This pinion turns a dial indicator's spindle travel into rotation: one turn in 9.425 mm.

Datum is the spindle's axis; z runs forward along your own axis, which lies 3.335 mm to its side. The spindle is 3.97 mm across. Its rack is module 0.3 with 20 degree flanks, and its reference line lies 1.70 mm from the spindle's axis.

You run in two bearings: a 2.30 mm hole in a brass bridge, z 2.3 to 3.5, and a ruby with a 1.20 mm hole, z 6.0 to 7.2. Between them you carry a brass wheel with a 2.00 mm bore, 2.2 mm long, starting at z 3.6. A hairspring keeps 0.1 to 0.3 N on the teeth. The fit must stay free for years with a trace of oil. 2,000 a year; our finest hob is module 0.3.

At module 0.3, 9.425 mm a turn means ten teeth. Cut plainly, so few would be undercut, so the teeth are shifted outward by 0.45 module. That also fits the given centres: 1.5 + 0.135 = 1.635 mm from the rack's line.

The rack lies behind the bridge, so the teeth overhang, from z -1.5 to 2.25. The journal in front is 2.27 mm, below the 2.52 mm root, and the hob can run out over it.

Next comes the wheel's seat, 2.02 mm for a light press. The small step from the journal stops the wheel 0.1 mm clear of the bridge. The front pivot is 1.17 mm. The teeth's front face and the pivot's shoulder each stand 0.05 mm off their bearing, and both stop the pinion forward. Rearward the wheel stops it on the bridge, after 0.1 mm, so the end play is 0.05 + 0.1 = 0.15 mm.

It is turned in one piece from 420 stainless, hobbed and hardened; then journal, seat and pivot are ground.

The part in FreeCAD (millimetres):

```python
"""Rack pinion."""

from math import acos, cos, pi, radians, sin, tan

import FreeCAD as App
import Part
from FreeCAD import Vector

PLAY = 0.03  # running fits, off the shaft
PIN_TIGHT = 0.02
MODULE = 0.3
RACK_TEETH = 10
SHIFT = 0.45
BACKLASH = 0.02
PLATE_T = 1.2
PLATE_Z = 6
BRIDGE_Z = 2.3
END_SHAKE = 0.05
PIVOT_D = 1.2
JOURNAL_D = 2.3
ARBOR_D = 2
PINION_BACK = -1.5
BRIDGE_FACE = BRIDGE_Z + PLATE_T
WHEEL_Z = BRIDGE_FACE + 2 * END_SHAKE
CHAMFER = 0.1


def polar(r, angle):
    return Vector(r * cos(angle), r * sin(angle), 0)


def gear(teeth, shift, tip_cut=0):
    """Outline of a 20 degree involute gear, with a tooth on +x."""
    pitch, alpha = MODULE * teeth / 2, radians(20)
    base, root, tip = pitch * cos(alpha), pitch + MODULE * (shift - 1.25), pitch + MODULE * (shift + 1 - tip_cut)
    half = (pi / 2 + 2 * shift * tan(alpha) - BACKLASH / MODULE / 2) / teeth + tan(alpha) - alpha
    foot = max(base, root + 0.1 * MODULE)
    flank = [(r, half - tan(a := acos(min(1, base / r))) + a) for r in (root, foot, (foot + tip) / 2, tip)]
    outline = []
    for i in range(teeth):
        up, down = ([polar(r, 2 * pi * i / teeth + side * a) for r, a in flank] for side in (-1, 1))
        next_root = polar(root, 2 * pi * (i + 1) / teeth - flank[0][1])
        outline += [
            Part.LineSegment(up[0], up[1]),
            Part.Arc(up[1], up[2], up[3]),
            Part.LineSegment(up[3], down[3]),
            Part.Arc(down[3], down[2], down[1]),
            Part.LineSegment(down[1], down[0]),
            Part.LineSegment(down[0], next_root),
        ]
    return Part.Wire([curve.toShape() for curve in outline])


pinion = Part.Face(gear(RACK_TEETH, SHIFT)).extrude(Vector(0, 0, BRIDGE_Z - END_SHAKE - PINION_BACK))
pinion.translate(Vector(0, 0, PINION_BACK))

seat_end = PLATE_Z - END_SHAKE
pivot_end = PLATE_Z + PLATE_T
pivot_r = (PIVOT_D - PLAY) / 2
journal = Part.makeCylinder((JOURNAL_D - PLAY) / 2, WHEEL_Z)
seat = Part.makeCylinder((ARBOR_D + PIN_TIGHT) / 2, seat_end - WHEEL_Z, Vector(0, 0, WHEEL_Z))
pivot = Part.makeCylinder(pivot_r, pivot_end - CHAMFER - seat_end, Vector(0, 0, seat_end))
pivot_tip = Part.makeCone(pivot_r, pivot_r - CHAMFER, CHAMFER, Vector(0, 0, pivot_end - CHAMFER))

result = pinion.multiFuse([journal, seat, pivot, pivot_tip]).removeSplitter()
Part.show(result)
```
